At the rear of a warehouse robot, a charging inlet, a brake release button and a main switch need a firm mount behind a 136 x 44 mm window in the plastic cover. All three fit standard 22 mm panel holes, with 30 mm collars in front and 27 mm nuts behind. The chassis's end wall has a 138 mm wide gap there, with an M5 thread 78 mm either side of the window's middle and at its height; people press with about 100 N, and 200 are built a year.

The three controls must fit both the cover's window and the gap in the wall. At 46 mm apart, their collars span 122 mm of the window's 136, with 16 mm between them for fingers, and the nuts behind stay clear of the wall.

A flat laser-cut plate of S235, 3 mm thick, does the rest. It is 176 x 64 mm, so it reaches 20 mm past the window at each end and 10 mm above and below, and no edge shows. Two 5.5 mm holes, 156 mm apart, take the M5 screws into the wall.

Pressing the middle button with 100 N bends the plate with 3.9 N m. At the 22.5 mm hole 41.5 mm of width is left, and the stress is about 63 MPa, so it needs no folded edges. Powder coat protects it from hands and dust.

The model, in CadQuery:

```python
"""Service panel."""

import cadquery as cq

SIDES = (-1, 1)  # left, right
CLEAR = {3: 3.4, 4: 4.5, 5: 5.5, 6: 6.6, 8: 9, 10: 11, 12: 13.5}
BUTTON_HOLE = 22.5  # IEC 60947-5-1 panel hole for 22 mm buttons
SERVICE_Y = {"inlet": -46, "release": 0, "main": 46}
CHARGE_W = 176
CHARGE_H = 64
CHARGE_R = 3
BLOCK_SCREW_Y = 78
SHEET = 3

BLOCK_SCREWS = [(s * BLOCK_SCREW_Y, 0) for s in SIDES]

result = (
    cq.Workplane("XY")
    .box(CHARGE_W, CHARGE_H, SHEET, centered=(True, True, False))
    .edges("|Z")
    .fillet(CHARGE_R)
    .faces(">Z")
    .workplane(origin=(0, 0, SHEET))
    .pushPoints([(y, 0) for y in SERVICE_Y.values()])
    .hole(BUTTON_HOLE)
    .faces(">Z")
    .workplane(origin=(0, 0, SHEET))
    .pushPoints(BLOCK_SCREWS)
    .hole(CLEAR[5])
)
```
